A 37 g walking toy stands on one foot at a time and would fall inward. This piece clips to the boot and props it; it serves the left toe and the right heel, 200,000 a year. Datum: foot of the boot's post, at floor level; x outward, y toward the boot, z up, in mm.

The post spans x = ±1.3, from a round nose at y = -1.3 to a flat back at y = 2.0. The boot ends at y = 3. Two plates reach out to y = -2.1: the lower from z = 0.1 to 1.1 and x = -2.3 to 3.1, the upper from z = 4.2 to 5.3 and x = ±2.3.

The figure's middle is at x = -24.4; support must reach at least 7 past it. Inboard of x = -12 the other foot's prop crosses over, so keep below z = 2.3 and within 4.5 of width there. Ends: x = -40 and 8.

No play is allowed. A child fits and removes it by hand, under 40 N.

Reach and stiffness come first. The bar ends at x = -33.8, 9.4 mm past the middle, and is 4 mm wide and 2 mm thick. If one bar props the whole figure, its tip takes 0.36 x 24.4 / 33.8 = 0.26 N and sinks about 0.2 mm in ABS over its 24 mm free length. A thinner bar would sag much more, as the cube of its thickness.

The toe block is 5.1 mm high; behind its front it is cut down to slide between the two plates. Four ramped pads at the front of the seats overlap the plates by up to 0.06 mm each, so the bar sits level without rocking.

A jaw 1 mm thick, freed by a 1 mm slit, snaps behind the post with a 0.3 mm barb. From the slot's end to the barb's crest it is 4.5 mm long, so strain is about 1.5 x 1 x 0.3 / 4.5² = 2.2 %. ABS yields at some 2 to 3 %, so the jaw may slacken as a child clips the bar on and off; that is still to be tried on moulded bars. If it does, a 0.2 mm barb brings the strain down to 1.5 %. A return ramp of 50 degrees lets it off at a pull. The slit lies outboard, where it also takes the wider lower plate.

It is injection moulded, with the slit open to the sole.

CAD program (CadQuery, mm):

```python
"""Balance bar A."""

import math
import cadquery as cq


def rect(u0, u1, v0, v1, radius=0):
    return [(u0, v0, radius), (u1, v0, radius), (u1, v1, radius), (u0, v1, radius)]


DRAFT = 1.0
RIB_DRAFT = 0.6
PLAY = 0.1
BARB_LAND = 0.4  # flat between the ramp and the catch of a barb
RETURN_RAMP = 50  # slope of the catches that a pull undoes
SLIT_W = 1.0
POST_OUT = 3.0
POST_D = 2.6
POST_BACK = 2.0
PLATE_W, PLATE_OUT, PLATE_T, PLATE_GAP = 4.6, 5.1, 1.1, 3.1
TOE, TOE_H, TOE_LIP, TOE_EDGE, TOE_DRAFT = [(-3.2, -5.4, 2.8), (5.9, -5.4, 4.8), (5.9, 9), (-3.2, 9)], 5.1, 1.0, 1.9, 6
TOE_UPPER = [(-2.8, -5.0, 2.4), (5.5, -5.0, 4.4), (5.5, 8.6), (-2.8, 8.6)]  # 0.4 inside the lip
BALANCE, BALANCE_T, BALANCE_EDGE = [(-33.8, -4.9, 1.2), (-1, -4.9), (-1, POST_OUT - PLAY), (-3.4, POST_OUT - PLAY), (-9.9, -0.9, 1), (-33.8, -0.9, 1.2)], 2.0, 0.6
JAW_T, JAW_BARB = 1.0, 0.3
SEAT_PAD_W, SEAT_PAD_LENGTH, SEAT_PAD_RAMP, SEAT_PAD_GRIP = 0.7, 1.2, 0.8, 0.06  # beside the post's slot; the grip is on each plate


def outline(corners):
    """The sketch of an outline."""
    points = [corner[:2] for corner in corners]
    sketch = cq.Sketch().polygon(points + points[:1])
    for u, v, *radius in corners:
        if radius and radius[0]:
            sketch = sketch.reset().vertices(cq.selectors.NearestToPointSelector((u, v, 0))).fillet(radius[0])
    return sketch.reset()


def block(corners, start, end, lean=DRAFT, edge=0):
    """An outline extruded upwards from start to end. lean is its draft; edge rounds its far rim."""
    part = cq.Workplane("XY", origin=(0, 0, start)).placeSketch(outline(corners)).extrude(end - start, taper=lean)
    if edge:
        part = part.faces(">Z").edges().fillet(edge)
    return part


def ramp_length(barb):
    """How long the return ramp of such a barb is."""
    return barb / math.tan(math.radians(RETURN_RAMP))


def sole_pocket():
    return block(rect(-PLATE_W / 2 - PLAY / 2, PLATE_W / 2 + PLAY / 2, POST_OUT - PLATE_OUT - PLAY, POST_OUT), 0, PLATE_T + PLAY / 2, 0)


def jaw_relief():
    """The slit, open to the sole, into which the jaw springs"""
    wall = POST_D / 2 + JAW_T
    return block(rect(wall, wall + SLIT_W, POST_OUT - PLATE_OUT - SLIT_W, POST_OUT + 1, 0.45), 0, PLATE_T + PLATE_GAP, RIB_DRAFT)


def seat_pads(front):
    """Pads at the front of both seats. The corners of the boot's plates spring over them and hold the bar level"""
    low, high, end, half = PLATE_T, PLATE_T + PLATE_GAP, front + SEAT_PAD_LENGTH, POST_D / 2 + SEAT_PAD_W
    side = [
        (front, low - SEAT_PAD_GRIP), (end, low - SEAT_PAD_GRIP), (end + SEAT_PAD_RAMP, low + PLAY / 2),
        (end + SEAT_PAD_RAMP, high - PLAY / 2), (end, high + SEAT_PAD_GRIP), (front, high + SEAT_PAD_GRIP),
    ]
    return cq.Workplane("YZ").polyline(side).close().extrude(half, both=True)


def make_balance_bar_a():
    """Left toe and right heel."""
    back = POST_OUT - PLAY
    foot = (
        block(TOE, 0, TOE_LIP, edge=0.3)
        .union(block(TOE_UPPER, TOE_LIP, TOE_H, TOE_DRAFT, edge=TOE_EDGE))
        .union(block(BALANCE, 0, BALANCE_T, 2 * DRAFT, edge=BALANCE_EDGE))
    )
    behind = [(back, 0), (12, 0), (12, TOE_H + 1), (back - 0.1, TOE_H + 1)]
    foot = foot.cut(cq.Workplane("YZ").polyline(behind).close().extrude(12, both=True))
    # Seats for the boot's two plates, slot for its post, and the sprung jaw that catches behind the post
    foot = foot.cut(sole_pocket()).cut(jaw_relief())
    half, front, catch = POST_D / 2, POST_OUT - PLATE_OUT - PLAY, POST_BACK + PLAY / 2
    foot = foot.cut(block(rect(-PLATE_W, PLATE_W / 2 + PLAY / 2, front, POST_OUT), PLATE_T + PLATE_GAP - PLAY / 2, TOE_H, 0))
    foot = foot.union(seat_pads(front))
    crest = catch + ramp_length(JAW_BARB)
    slot = [(-half, front, 0.5), (half, front, 0.5), (half, catch), (half - JAW_BARB, crest), (half - JAW_BARB, crest + BARB_LAND / 2), (half, POST_OUT), (-half, POST_OUT)]
    return foot.cut(block(slot, 0, TOE_H, 0))


result = make_balance_bar_a()
```
